A sack gripper has two rows of prongs, and each row is tied together by two of these members, 96 mm apart. We need 2,000 a year.

From the member's middle, six round prongs of 16 mm are welded to its outward face at ±58, ±174 and ±290 mm. Two steel cheeks, 12 thick, carry it, with their centre planes at ±244. Each cheek has a notch, 20.8 mm high and open outwards, with an M6 thread in its floor for a screw that comes from outside.

The sack's weight tries to turn the prongs, which pushes each member sideways with about 70 N per prong. A bent row must be exchangeable on site. Fitters and drivers reach in past the ends.

Square bar of 20 mm fits the cheeks' notches with 0.8 to spare and cannot turn in them, so one M6 at each end is enough. A flat outward face also lets the round prongs lie in line for welding; a tube's thin wall would be easier to burn through.

Between the cheeks the bending moment is 210 x 0.244 - 70 x (0.058 + 0.174 + 0.290) = about 15 N m. On 20³ / 6 = 1,333 mm³ that is 11 MPa, so the row stays straight.

The bar is sawn to 640 from S355, 22 mm past the outer prongs' flanks, which leaves room for their welds. Two 6.6 mm holes at ±244 go right through. They fall between prongs, so the screw heads stay accessible and the row comes off with its prongs on. The sawn ends are broken 0.5 for hands.

CAD program (CadQuery, mm):

```python
"""Comb bar."""

import cadquery as cq

EDGE_BREAK = 0.5  # chamfers on cut edges that a hand meets
CLEAR = {3: 3.4, 4: 4.5, 5: 5.5, 6: 6.6, 8: 9, 10: 11, 12: 13.5, 16: 17.5, 24: 26}
CHEEK_AT, CHEEK_T = 238, 12
BAR = 20
BAR_LONG = 640

bar = cq.Workplane("XY").box(BAR, BAR, BAR_LONG).faces("|Z").edges().chamfer(EDGE_BREAK)

# screws
result = (
    bar.copyWorkplane(cq.Workplane("YZ", origin=(BAR / 2, 0, 0)))
    .pushPoints([(0, way * (CHEEK_AT + CHEEK_T / 2)) for way in (1, -1)])
    .hole(CLEAR[6])
)
```
